- Bright surround of the glowing window in a toy robot's face. It also holds the window's lens.
- Datum: the helmet's outer surface round the opening; depths are measured inward from it.
- Helmet: a curved metal wall 0.9 mm thick, with an opening 34 mm wide and 19.7 mm high. The frame goes in from behind.
- Lens: 31.4 × 17.1 mm and 1.3 mm thick, with its front 0.6 mm deep. A tray behind presses it forward.
- The clear window should be at least 28 × 14 mm.
- It must not come out when pushed or pulled from the front, and no separate fastener is wanted.
- Handled by children; 200,000 a year.

Because the tray already pushes everything forward, the frame only needs something that catches behind the helmet's wall. Four tabs, two above and two below, reach about 1.5 mm past the opening's edge and lie just behind the 0.9 mm wall.

The frame follows the opening with 0.1 mm of play and stands 0.5 mm proud. Its front lip leaves a window of 29.6 × 15.3 mm. The lens seats against the back of that lip, inside a side wall 1.1 mm thick.

It is moulded in ABS, which takes the silver spray well. Front and back draw apart along one line with 1° of draft, so no slide is needed.

The model, in CadQuery:

```python
"""Visor frame.

The origin is inside the head, about 22 mm behind the helmet's outer surface; x runs across the face, y to the back and z up.
"""

import math
import cadquery as cq

ROUNDNESS = 0.15
ZINC_WALL = 0.9
PLAY = 0.1
HEAD = (23.1, 22.1, 26.3, -23.7, -4, 22.3, 3.1, (2.35, 1.9, 5.7, 2.6))
VISOR_HALF, VISOR_TOP, VISOR_BOTTOM, VISOR_SAG, VISOR_ARCH, VISOR_R = 17, 15.1, -4.6, 2.5, 1.1, 3.8
FRAME_BORDER, FRAME_PROUD = 2.2, 0.5
FRAME_DEPTH, FRAME_BACK, FRAME_WALL = 2.3, -8, 1.1
FRAME_TAB_X, FRAME_TAB_W, FRAME_TAB_REACH = 5.8, 4.5, 1.6
LENS_FRONT = 0.6


def tan(degrees):
    return math.tan(math.radians(degrees))


def polar(radius, degrees):
    return radius * math.cos(math.radians(degrees)), radius * math.sin(math.radians(degrees))


def quarter(fullness):
    """A quarter of an oval of size 1, from (1, 0) to (0, 1). A share of a true circle gives its flats their draft."""
    ways = [polar(1, k / 2) for k in range(181)]
    return [(c * (r := ROUNDNESS + (1 - ROUNDNESS) / (abs(c) ** fullness + s ** fullness) ** (1 / fullness)), s * r) for c, s in ways]


def evenly(points, count):
    """count + 1 points at even steps along a line of points."""
    points = [cq.Vector(p) for p in points]
    run = [0]
    for a, b in zip(points, points[1:]):
        run.append(run[-1] + (b - a).Length)
    spaced = [points[0]]
    i = 0
    for k in range(1, count):
        s = run[-1] * k / count
        while run[i + 1] <= s:
            i += 1
        spaced.append(points[i] + (points[i + 1] - points[i]) * ((s - run[i]) / (run[i + 1] - run[i])))
    return [*spaced, points[-1]]


def oval(a0, a, a1, b0, b, b1, corners):
    """Points round an outline that runs from a0 to a1 and from b0 to b1, and is widest at a and b."""
    reaches = ((a1 - a, b1 - b, 1), (a0 - a, b1 - b, -1), (a0 - a, b0 - b, 1), (a1 - a, b0 - b, -1))
    fine = [(a + da * u, b + db * v) for (da, db, way), n in zip(reaches, corners) for u, v in quarter(n)[::way][1:]]
    start = len(fine) * 7 // 8
    return evenly(fine[start:] + fine[:start + 1], 36)[:-1]


def lofted(sections):
    wires = []
    for points in sections:
        edge = cq.Edge.makeSpline(
            [cq.Vector(*p) for p in points], periodic=True, parameters=list(range(len(points) + 1))
        )
        wires.append(cq.Wire.assembleEdges([edge]))
    return cq.Workplane(obj=cq.Solid.makeLoft(wires))


def pebble(body, grow=0.0):
    """The surface of a pebble, or one so far outside or inside it."""
    half, front, back, bottom, waist, top, across, corners = body
    outline = oval(-front - grow, 0, back + grow, bottom - grow, waist, top + grow, corners)
    side = [(x, size) for x, size in quarter(across) if size > 0.12]
    stations = evenly([(-x, size) for x, size in side] + side[::-1][1:], 16)
    return lofted([[(s.x * (half + grow), p.x * s.y, waist + (p.y - waist) * s.y) for p in outline] for s in stations])


def bar(at, width, height, length, r=0.4, flare=-1):
    """A drafted bar with round corners that runs to the front, width by height where it starts."""
    grow = 2 * length * tan(flare)
    start = cq.Sketch().rect(width, height).vertices().fillet(r)
    end = cq.Sketch().rect(width + grow, height + grow).vertices().fillet(r)
    return (
        cq.Workplane("XZ", origin=at)
        .placeSketch(start, end.moved(cq.Location(cq.Vector(0, 0, length))))
        .loft(ruled=True)
    )


def visor(inset, draft=1):
    """The visor's outline, so far in from the edge of the helmet's opening, drawn through the face with draft."""
    outlines = []
    for y in (-0.5, -30):
        less = inset - (y + 16) * tan(draft)
        half, top, bottom = VISOR_HALF - less, VISOR_TOP - less, VISOR_BOTTOM + less
        low, high = bottom + VISOR_SAG * (half / VISOR_HALF) ** 2, top - VISOR_ARCH * (half / VISOR_HALF) ** 2
        outline = (
            cq.Workplane("XZ", origin=(0, y, 0))
            .moveTo(-half, low)
            .lineTo(-half, high)
            .threePointArc((0, top), (half, high))
            .lineTo(half, low)
            .threePointArc((0, bottom), (-half, low))
            .close()
            .val()
        )
        outlines.append(outline.fillet2D(VISOR_R - less, outline.Vertices()))
    return cq.Workplane(obj=cq.Solid.makeLoft(outlines, True))


def frame_skin():
    middle, height = (VISOR_TOP + VISOR_BOTTOM) / 2, VISOR_TOP - VISOR_BOTTOM + 2 * FRAME_TAB_REACH
    return (
        bar((FRAME_TAB_X, -5, middle), FRAME_TAB_W, height, 20)
        .union(bar((-FRAME_TAB_X, -5, middle), FRAME_TAB_W, height, 20))
        .intersect(pebble(HEAD, -ZINC_WALL - 0.06))
        .union(pebble(HEAD, FRAME_PROUD).intersect(visor(PLAY)))
    )


def frame_room():
    behind = cq.Workplane("XY", origin=(0, FRAME_BACK, 0)).box(300, 150, 300, centered=(True, False, True))
    return (
        pebble(HEAD, 0.05 - LENS_FRONT)
        .intersect(visor(PLAY + FRAME_WALL))
        .union(visor(FRAME_BORDER))
        .union(pebble(HEAD, -FRAME_DEPTH))
        .union(behind)
    )


skin = frame_skin()
room = frame_room()

result = skin.cut(room)
```
